In each pole of a vacuum circuit breaker a lever lifts this part by 14.5 mm; it pushes the contact rod up through a stack of disc springs, which gives way over the last 3.5 mm and then presses with 2,400 N. Heights count from the axis of the lever's pin, which is 10 mm across with 27.5 mm between head and clip: the lever is 16 mm thick with an end radius of 11 mm, swings about 6° either way and holds the pin in a slot along its length, so that the pin can rise in a straight line; a retaining ring of 32 mm bore lies at 22 to 30 mm and must hold the part in against the springs' preload. The springs, 40 mm outside and 20.4 mm inside, fill 35 to 61 mm; the rod's cup is bored at least 40.5 mm from the ring up to 61 mm, and 20.2 mm above that up to 71 mm; 6,000 a year, for 20,000 operations each.

The plunger has to join a swinging lever to a spring stack and stay in line with the rod, so it is a stepped round part with a fork at its foot, turned from C45 bar, then milled, reamed and zinc-plated.

A collar 40 mm across and 5 mm thick fills the space between ring and springs. Its underside rests on the ring under preload, and its top carries the stack. Two guides keep it straight: the 31.92 mm shank in the ring, and a 20 mm spigot that centres the springs and reaches 3 mm into the cup's bore. At the end of the lift, with the springs pressed 3.5 mm further, the spigot still has 71 − 67.5 = 3.5 mm left above it.

The fork's slot is 17 mm wide, 0.5 mm clear of the lever on each side, and ends 16 mm above the pin so that the lever can tilt. Its cheeks are 5 mm thick, which puts 2,400 / (2 × 5 × 10) = 24 MPa on the pin holes. Flats make the fork 27 mm wide, to suit the pin.

The model, in FreeCAD:

```python
"""Rod plunger."""

import FreeCAD as App
import Part
from FreeCAD import Vector

PX = Vector(1, 0, 0)
PZ = Vector(0, 0, 1)
COLLAR_Z, STACK_Z, STACK_L, PLUNGER_D, FORK_Z = 30, 35, 26, 32, (-11, 16)  # heights above the pin's axis, but for the stack's length and the plunger's diameter
LINK_PIN_D = 10
CRANK_T = 16
PLATE_T = 5
PLAY = 0.5
LINK_X = CRANK_T / 2 + PLAY + PLATE_T / 2


def block(x0, x1, y0, y1, z0, z1):
    return Part.makeBox(x1 - x0, y1 - y0, z1 - z0, Vector(x0, y0, z0))


def turned(points):
    """An outline in (radius, z), revolved."""
    wire = Part.makePolygon([Vector(r, 0, z) for r, z in points + points[:1]])
    return Part.Face(wire).revolve(Vector(0, 0, 0), PZ, 360)


def stepped(start, *steps, edge=0.5):
    """Outline of a shaft from z = start through steps (diameter, to z), chamfered at both ends."""
    points, z = [], start
    for d, end in steps:
        points, z = points + [(d / 2, z), (d / 2, end)], end
    first, last = points[0][0], points[-1][0]
    points = [(first - edge, start), (first, start + edge), *points[1:-1], (last, z - edge), (last - edge, z)]
    return [(0, start), *points, (0, z)]


PLUNGER_BLANK = stepped(FORK_Z[0], (PLUNGER_D - 0.08, COLLAR_Z), (40, STACK_Z), (20, STACK_Z + STACK_L + 3))

p = turned(PLUNGER_BLANK)
p = p.cut(block(-CRANK_T / 2 - PLAY, CRANK_T / 2 + PLAY, -20, 20, *FORK_Z))
p = p.cut(block(-20, -LINK_X - PLATE_T / 2, -20, 20, *FORK_Z))
p = p.cut(block(LINK_X + PLATE_T / 2, 20, -20, 20, *FORK_Z))
p = p.cut(Part.makeCylinder(LINK_PIN_D / 2, 40, Vector(-20, 0, 0), PX))

result = p.removeSplitter()
Part.show(result)
```
